Inside each guide housing of a router's vertical slide sit two linear ball bushings, one above the other. Something has to keep them apart.

- Housing bore: 21 mm, with circlips whose inner faces are 76 mm apart.
- Bushings: 21 mm outside, 30 mm long each. They and your part go in from one end, before the second circlip.
- A 12 mm shaft runs through the middle and must not be touched.

The bushings' drag on the shaft is the only load, under 20 N along the bore. They must not be squeezed between the circlips. It stays dry and out of the chips, behind the bushings' seals. There are two housings to a machine and 50 machines a year, so 100 pieces.

The bushings leave 76 - 2 x 30 = 16 mm between them. A plain ring 15.8 mm long fills that but for 0.2 mm, so the circlips can snap in and the bushings aren't squeezed.

Outside it measures 20 mm, half a millimetre clear of the bore all round, so it drops in without a fit. The bore is 17 mm, 2.5 mm clear of the shaft. The 1.5 mm wall then bears on the outer part of the bushing's end and stays away from the shaft seal.

At 20 N on 87 mm² the stress is next to nothing, so the material is free: aluminium 6061, turned from bar, faced to length and anodised. Only the length matters. All edges have a 0.3 mm chamfer, so that the ring slides past the circlip groove.

CAD program (CadQuery, mm):

```python
"""Bushing spacer."""

import cadquery as cq

EDGE = 0.3
BUSHING_L = 30
BUSHING_Z = 23
BUSHING_SPACER = (20, 17, 2 * BUSHING_Z - BUSHING_L - 0.2)  # outside, bore, length


def ring(outer, inner, length, edge=EDGE):
    return (
        cq.Workplane("XY")
        .circle(outer / 2)
        .circle(inner / 2)
        .extrude(length)
        .edges("%CIRCLE")
        .chamfer(edge)
    )


result = ring(*BUSHING_SPACER)
```
